This piece closes the front of a small servo motor, centres it on the machine and carries the front bearing; 20,000 are needed a year, for a linty workshop. Measured back from the mounting face, on the shaft's axis, a 28 by 8 mm bearing lies from 3.5 to 11.5 mm, pushed rearward by a 27 mm wave spring 3 mm high, and takes 292 N across; the 70 mm square stator, notched 11 mm at each corner, starts at 11 mm with a ground 36 mm bore, and its live coils reach forward to 4.75 mm, between radii 21 and 28, and want 2 mm of air. Their plastic insulator reaches forward to 8.25 mm between radii 18.9 and 31.5, and to 4.75 mm between radii 19.4 and 29.5. The 12 mm shaft runs out through this piece, and its 35 mm rotor starts at 13.75 mm. The machine has a 35 H7 bore, chamfered 1 mm, and M5 screws on an 81 mm circle, four at the corners or two at the middles of the y sides, while four M4 screws with 7 by 2.6 mm heads clamp the motor from this end at (20, -31) mm and its quarter turns.

The flange must hold three things on one axis: machine bore, bearing and stator. At 20,000 a year it is die-cast in A380, and only the faces that locate something are turned.

The 28.01 mm bearing pocket and a 35.97 mm spigot for the stator bore are cut in one chucking, so the rotor's air gap doesn't depend on a second set-up. The pocket's floor lies 0.5 mm behind the mounting face, which leaves the spring its 3 mm. A pilot 35 mm across and 2 mm high enters the machine.

The plate is 7 mm thick, with a 4 mm skirt that reaches the stator. Over the coils it thins to 2.5 mm, which leaves 2.25 mm of air. Two ears carry the side holes, so the rest stays within 70 mm square. The M4 heads sink into pockets 4 mm deep, 1.4 mm below the face.

The model, in build123d:

```python
"""Front flange. z runs forward along the shaft: the mounting face lies at z = 86.5 (FACE), the stator's front end at 75.5 (STACK_TOP)."""

import math
from functools import cache
from build123d import *

FRAME = 70
LOBE = 24  # half width of a flat side
EDGE_R = 3
NOTCH_R = 4
ROOM_R = 32  # room for the coil ends
STOCK = 0.6  # on cast faces that are machined
SIDE_STOCK = 0.4  # on cast rounds that are machined
LEAD_IN = 0.4
SHEET = 0.5
STATOR_SHEETS = 71
COVER_TOP = 26
STACK_LOW = COVER_TOP + 14
STACK = STATOR_SHEETS * SHEET
STACK_TOP = STACK_LOW + STACK
SKIRT, PLATE = 4, 7
FACE = STACK_TOP + SKIRT + PLATE
FLANGE_DRAFT, SKIRT_DRAFT, ROOM_DRAFT = 2, 2.2, 3.5
PILOT_D, PILOT_H = 35, 2  # h7 pilot for the machine's bracket
RECESS_D, PLATE_EDGE_R, PILOT_ROOT_R = 19.5, 0.5, 0.5
MOUNT_CIRCLE, MOUNT_D, MOUNT_CHAMFER = 81, 5.5, 0.5  # ISO 273 clearance for M5
EAR_ROOT, EAR_REACH, EAR_R = 32, 46.5, 5
EAR_BLEND_R = 0.8  # under each ear
POCKET_W, POCKET_DEPTH = 8.8, 4
FLANGE_WALL = 2.5  # leaves 2.25 of air over the coil ends
REGISTER_H, REGISTER_PLAY, REGISTER_RELIEF = 1.5, 0.03, 0.5  # spigot in the stator bore
TIE_HOLE_D = 4.5
SCREW_ACROSS, SCREW_OUT = 20, 31


def polar(r, angle):
    return r * math.cos(math.radians(angle)), r * math.sin(math.radians(angle))


def pinwheel(x, y):
    return [(x, y), (-y, x), (-x, -y), (y, -x)]


def lean(height, angle):
    return height * math.tan(math.radians(angle))


TIE_SPOTS = pinwheel(SCREW_ACROSS, -SCREW_OUT)
CORNER_SPOTS = [polar(MOUNT_CIRCLE / 2, 45 + 90 * k) for k in range(4)]
EAR_SPOTS = [(0, -MOUNT_CIRCLE / 2), (0, MOUNT_CIRCLE / 2)]
FRONT_BEARING = (12, 17.1, 28)  # 6001 ZZ C3: bore, inner ring, outside
POCKET_PLAY = 0.01
FRONT_SEAT = FACE - 0.5
BORE_D = 36


def half_section(*points):
    """A profile of (radius, z) points, to revolve about z."""
    with BuildSketch(Plane.XZ) as section:
        Polygon(*points, align=None)
    return section.sketch


def circle(d, spots=((0, 0),)):
    with BuildSketch() as sketch:
        with Locations(*spots):
            Circle(d / 2)
    return sketch.sketch


def drafted(sketch, z, height, angle, edge=0):
    """A prism that stands on level z (or hangs from it, if height is negative), narrows by its draft and may end in a round edge."""
    with BuildPart() as prism:
        extrude(sketch, abs(height), dir=(0, 0, 1), taper=angle)
        if edge:
            fillet(prism.edges().group_by(Axis.Z)[-1], edge)
    body = prism.part if height > 0 else prism.part.mirror(Plane.XY)
    return body.moved(Location((0, 0, z)))


def body_outline():
    with BuildSketch() as outline:
        Rectangle(FRAME, 2 * LOBE)
        Rectangle(2 * LOBE, FRAME)
        fillet([v for v in outline.vertices() if max(abs(v.X), abs(v.Y)) < LOBE + 1], NOTCH_R)
        fillet([v for v in outline.vertices() if max(abs(v.X), abs(v.Y)) > FRAME / 2 - 1], EDGE_R)
    return outline.sketch


def rims(part, z, radius):
    """The round edges about the motor's axis at level z."""
    return [e for e in part.edges().filter_by(GeomType.CIRCLE) if abs(e.arc_center.Z - z) < 0.01 and abs(e.radius - radius) < 0.9 and math.hypot(e.arc_center.X, e.arc_center.Y) < 0.01]


def flange_outline():
    centre = EAR_REACH - EAR_R
    run, rise = EAR_ROOT / 2, centre - FRAME / 2
    slope = math.degrees(math.atan2(rise, run) + math.asin(EAR_R / math.hypot(run, rise)))
    apex = FRAME / 2 + lean(run, slope)
    with BuildSketch() as outline:
        RectangleRounded(FRAME, FRAME, EDGE_R)
        Polygon((run, -FRAME / 2), (run, FRAME / 2), (0, apex), (-run, FRAME / 2), (-run, -FRAME / 2), (0, -apex), align=None)
        fillet([v for v in outline.vertices() if abs(v.X) < 0.1], EAR_R)
        fillet([v for v in outline.vertices() if abs(abs(v.X) - run) < 0.1], 1)
    return outline.sketch


@cache
def flange_blank():
    """Plate and skirt, solid."""
    inset = lean(PLATE + STOCK - 1, FLANGE_DRAFT) + 0.05
    side = FRAME / 2 - inset - lean(1 + EAR_BLEND_R, SKIRT_DRAFT)
    with BuildSketch() as skirt:
        add(body_outline())
        offset(amount=-inset)
    with BuildPart() as blank:
        add(drafted(flange_outline(), FACE + STOCK, -PLATE - STOCK, FLANGE_DRAFT, PLATE_EDGE_R))
        add(drafted(skirt.sketch, FACE - PLATE + 1, -SKIRT - STOCK - 1, SKIRT_DRAFT))
        with BuildSketch(Plane.YZ):
            with Locations((side, FACE - PLATE)):
                Rectangle(2 * EAR_BLEND_R, 2 * EAR_BLEND_R)
                with Locations((EAR_BLEND_R, -EAR_BLEND_R)):
                    Circle(EAR_BLEND_R, mode=Mode.SUBTRACT)
            mirror(about=Plane.YZ)
        extrude(amount=EAR_ROOT / 2 - 3, both=True)
    return blank.part


@cache
def flange_casting():
    """As it leaves the die, parted at the mounting face."""
    parting, roof, boss_end = FACE + STOCK, FACE - FLANGE_WALL, STACK_TOP - REGISTER_H - STOCK
    boss_r, bore_r, pilot_r = BORE_D / 2 + SIDE_STOCK, FRONT_BEARING[2] / 2 - SIDE_STOCK, PILOT_D / 2 + SIDE_STOCK
    seat, skirt_low = FRONT_SEAT - SIDE_STOCK, STACK_TOP - STOCK
    with BuildSketch() as pocket:
        with Locations((SCREW_ACROSS, -SCREW_OUT - POCKET_W / 2)):
            SlotCenterToCenter(POCKET_W, POCKET_W, rotation=90)
    with BuildPart() as flange:
        add(flange_blank())
        # room for the coil ends, bearing boss and pilot
        revolve(half_section((0, skirt_low), (ROOM_R, skirt_low), (ROOM_R - lean(roof - skirt_low, ROOM_DRAFT), roof), (0, roof)), Axis.Z, mode=Mode.SUBTRACT)
        revolve(half_section((0, boss_end), (boss_r, boss_end), (boss_r + lean(roof - boss_end, ROOM_DRAFT), roof), (0, roof)), Axis.Z)
        revolve(half_section((0, parting), (pilot_r + 0.1, parting), (pilot_r, FACE + PILOT_H), (0, FACE + PILOT_H)), Axis.Z)
        fillet(rims(flange.part, roof, ROOM_R), 1.8)
        fillet(rims(flange.part, roof, boss_r), 1)
        revolve(half_section((0, boss_end), (bore_r + 0.15, boss_end), (bore_r - 0.45, seat), (RECESS_D / 2 - 0.3, seat), (RECESS_D / 2, FACE + PILOT_H), (0, FACE + PILOT_H)), Axis.Z, mode=Mode.SUBTRACT)
        fillet(rims(flange.part, FACE + PILOT_H, RECESS_D / 2) + rims(flange.part, seat, bore_r - 0.45), 0.5)
        # pockets for the heads of the tie screws
        with PolarLocations(0, 4):
            add(drafted(pocket.sketch, parting, -POCKET_DEPTH - STOCK, 4, 0.5), mode=Mode.SUBTRACT)
        # cored holes, drilled to size afterwards
        with Locations(*CORNER_SPOTS, *EAR_SPOTS):
            add(drafted(circle(MOUNT_D - 0.5), parting, -PLATE - STOCK, ROOM_DRAFT), mode=Mode.SUBTRACT)
        with Locations(*TIE_SPOTS):
            add(drafted(circle(TIE_HOLE_D - 0.5), FACE - POCKET_DEPTH, skirt_low - FACE + POCKET_DEPTH, ROOM_DRAFT), mode=Mode.SUBTRACT)
    return flange.part


register_r, pocket_r, end = (BORE_D - REGISTER_PLAY) / 2, (FRONT_BEARING[2] + POCKET_PLAY) / 2, STACK_TOP - REGISTER_H
pilot_r, top, relief = PILOT_D / 2, FACE + PILOT_H, STACK_TOP + REGISTER_RELIEF
with BuildPart() as flange:
    add(flange_casting())
    # mounting face and pilot
    revolve(half_section((pilot_r - 0.3, top), (pilot_r, top - 0.3), (pilot_r, FACE), (FRAME, FACE), (FRAME, top)), Axis.Z, mode=Mode.SUBTRACT)
    fillet(rims(flange.part, FACE, pilot_r), PILOT_ROOT_R)
    # seat on the stack, register and bearing pocket, turned in one chucking
    revolve(half_section(
        (0, FRONT_SEAT), (0, end - 2), (FRAME, end - 2), (FRAME, STACK_TOP), (register_r + 3, STACK_TOP), (register_r + 3, relief), (register_r, relief),
        (register_r, end + LEAD_IN), (register_r - LEAD_IN, end), (pocket_r + LEAD_IN, end), (pocket_r, end + LEAD_IN), (pocket_r, FRONT_SEAT),
    ), Axis.Z, mode=Mode.SUBTRACT)
    with Locations(Plane.XY.offset(FACE)):
        with Locations(*CORNER_SPOTS):
            CounterSinkHole(MOUNT_D / 2, MOUNT_D / 2 + MOUNT_CHAMFER, PLATE + 1, 90)
        with Locations(*EAR_SPOTS):
            Hole(MOUNT_D / 2, PLATE + 1)
        with Locations(*TIE_SPOTS):
            Hole(TIE_HOLE_D / 2, PLATE + SKIRT + 1)

result = flange.part
```
